A spray lance hangs under a drone's motor pod and must swing from straight down to 90 degrees to one side, stopping firmly at both ends; this bracket is the fixed half of that joint. It screws up against a flat cover with two M3 x 10 screws 28 mm apart, and the level pivot, a 6 mm shoulder screw 14 mm long, lies 18 mm below the cover, midway between them and square to the line that joins them. Along the pivot from the lance's flat face, which lies in line with the two M3 screws, come a 0.5 mm washer, this bracket, then 2.4 mm of disc springs under the screw's head, which press with 600 N. Seen from that head the lance swings to the left; it has a flat shoulder 10 mm from the pivot, and its upper end sweeps a 12.8 mm radius. It is wetted by spray, and 800 are needed a year.

Seen along the pivot, flange, cheek and both stops form one outline, so I extrude it in 6063-T6 and saw it to 23.2 mm.

- **Stops:** the cheek is 20 mm wide and ends 10 mm below the pivot. The lance's shoulder rests on its foot when hanging and on its side when swung out. A square corner would stand 14.1 mm from the pivot and block the swing, so that corner has a 12 mm radius, and the shoulder passes.
- **Thickness:** half of the length below the flange is milled away, which leaves an 11.1 mm cheek: the 14 mm shoulder less washer and springs.
- **Flange:** 36 mm wide and 4 mm thick. Its underside is 14 mm above the pivot, clear of the 12.8 mm sweep.
- **Pivot hole:** 6.1 mm, so the screw turns freely.

The model, in CadQuery:

```python
"""Rod mount."""

import cadquery as cq

M3_CLEAR = 3.4
PIVOT_D = 6
WASHER = (6.2, 14, 0.5)
DISCS = 3
MOUNT_W = 36
MOUNT_T = 4
MOUNT_SCREW = 14
KNUCKLE_Z = -18
CHEEK = 10
CHEEK_R = 12
KNUCKLE_END = -52
LANCE_PIN_L, LANCE_DISC = 14, (0.7, 0.8)  # the discs, each 1 free, press with 600 N: 1.1 N m
MOUNT_L = 2 * (LANCE_PIN_L - DISCS * LANCE_DISC[1])
ROD_X = 10
MOUNT_HOLES = [(ROD_X, -MOUNT_SCREW), (ROD_X, MOUNT_SCREW)]


def block(xs, ys, zs):
    return (
        cq.Workplane("XY")
        .box(xs[1] - xs[0], ys[1] - ys[0], zs[1] - zs[0], centered=False)
        .translate((xs[0], ys[0], zs[0]))
    )


def mount_profile():
    """An extruded flange and cheek. The knuckle's shoulder stops on the cheek's foot and on its side, and passes the round corner between them."""
    foot = KNUCKLE_Z - CHEEK
    flange = block((-MOUNT_L / 2, MOUNT_L / 2), (-MOUNT_W / 2, MOUNT_W / 2), (-MOUNT_T, 0))
    cheek = (
        block((-MOUNT_L / 2, MOUNT_L / 2), (-CHEEK, CHEEK), (foot, 0))
        .edges("|X")
        .edges(cq.selectors.NearestToPointSelector((0, CHEEK, foot)))
        .fillet(CHEEK_R)
    )
    return (
        flange.union(cheek)
        .edges("|X")
        .edges(cq.selectors.BoxSelector((-1, -CHEEK - 1, -MOUNT_T - 1), (1, CHEEK + 1, -MOUNT_T + 1)))
        .fillet(1)
    )


pivot = cq.Workplane("YZ", origin=(0, 0, KNUCKLE_Z)).circle((PIVOT_D + 0.1) / 2).extrude(-MOUNT_L)
screws = (
    cq.Workplane("XY")
    .pushPoints([(0, y) for _, y in MOUNT_HOLES])
    .circle(M3_CLEAR / 2)
    .extrude(-MOUNT_T)
)

result = (
    mount_profile()
    .cut(block((-WASHER[2], MOUNT_L), (-MOUNT_W, MOUNT_W), (KNUCKLE_END, -MOUNT_T)))
    .cut(pivot)
    .cut(screws)
)
```
